When a robot vacuum cleaner parks, a sprung dock contact presses up against a plate under its floor. Each robot needs two, so 200,000 a year.

- Current: 1 A at 19 V, for several hours a day.
- The contact's round tip may land up to 5 mm off centre, both ways.
- The plate lies on the underside of a plastic floor 3 mm thick. Two slots, 1.6 × 5.4 mm, go through the floor, with centres 11.25 mm to either side of the plate's centre.
- A lead is soldered on inside the floor.
- The contact scrapes over the plate at each docking, and the floor may be damp from mopping.
- Nothing may catch on rugs.

A contact that lands 5 mm off centre needs a face larger than 10 × 10 mm, so the face is 18 × 13 mm with 2 mm corners; inside its rounded edges, 17.4 × 12.4 mm of it is flat. Brass conducts well, solders easily and folds without cracking; nickel plating protects it against wear and damp. At this volume a progressive die stamps it from 0.4 mm strip.

Two legs, 5 mm wide, rise through the slots. Their section of 5 × 0.4 = 2 mm², less 0.04 mm² for two rounded edges, carries 1 A with ease. After the plate is set in place, the leg ends are folded inward over the floor as 3 mm tabs. The space between face and tabs is exactly the floor's 3 mm, so no screw or glue is needed, and a tab takes the solder.

The bends have a 0.4 mm inside radius, equal to the thickness. Outside they are round, so the plate's ends lead rug fibres past where the legs turn up. But the robot drives at right angles to the line between the legs, so a rug meets the face's 18 mm front or rear edge first. That edge stands 0.4 mm below the floor, and if it were square, the plate could catch on the rug. So could the legs' edges, where they run 2 mm past each end of the face. The lower edges of the face all round, and those of the legs up to their tips, are therefore rounded by 0.3 mm, which the same die coins before it bends the legs. Only the upper 0.1 mm of the face's edge stays upright, close against the floor.

The model, in CadQuery:

```python
"""Charging plate. Its underside lies on z = 0. Its legs go up through the floor, and their ends are then folded over."""

import cadquery as cq

WALL = 3
PLATE_W = 22
PLATE_D = 13
PLATE_T = 0.4
PLATE_LEG_W = 5
PLATE_TAB = 3
PLATE_BEND_R = 0.4
PLATE_EDGE_R = 0.3  # coined, so that rugs don't catch


def block(w, d, z0, z1):
    return cq.Workplane("XY", origin=(0, 0, z0)).box(w, d, z1 - z0, centered=(True, True, False))


half, top, t, r = PLATE_W / 2, WALL + 2 * PLATE_T, PLATE_T, PLATE_BEND_R

legs = (
    block(PLATE_W, PLATE_LEG_W, 0, top).edges("|Y").fillet(r + t)
    .cut(block(PLATE_W - 2 * t, PLATE_LEG_W, t, top - t).edges("|Y").fillet(r))
    .cut(block(PLATE_W - 2 * PLATE_TAB, PLATE_LEG_W, top / 2, top))
)
pad = block(PLATE_W - 4, PLATE_D, 0, t).edges("|Z").fillet(2)

plate = (
    legs.union(pad)
    .faces("<Z").edges()  # the fillet leaves out its borders with the bends, and runs on up the legs' edges
    .filter(lambda edge: abs(edge.Center().x) < half - r - t - 0.1)
    .fillet(PLATE_EDGE_R)
)

result = plate
```
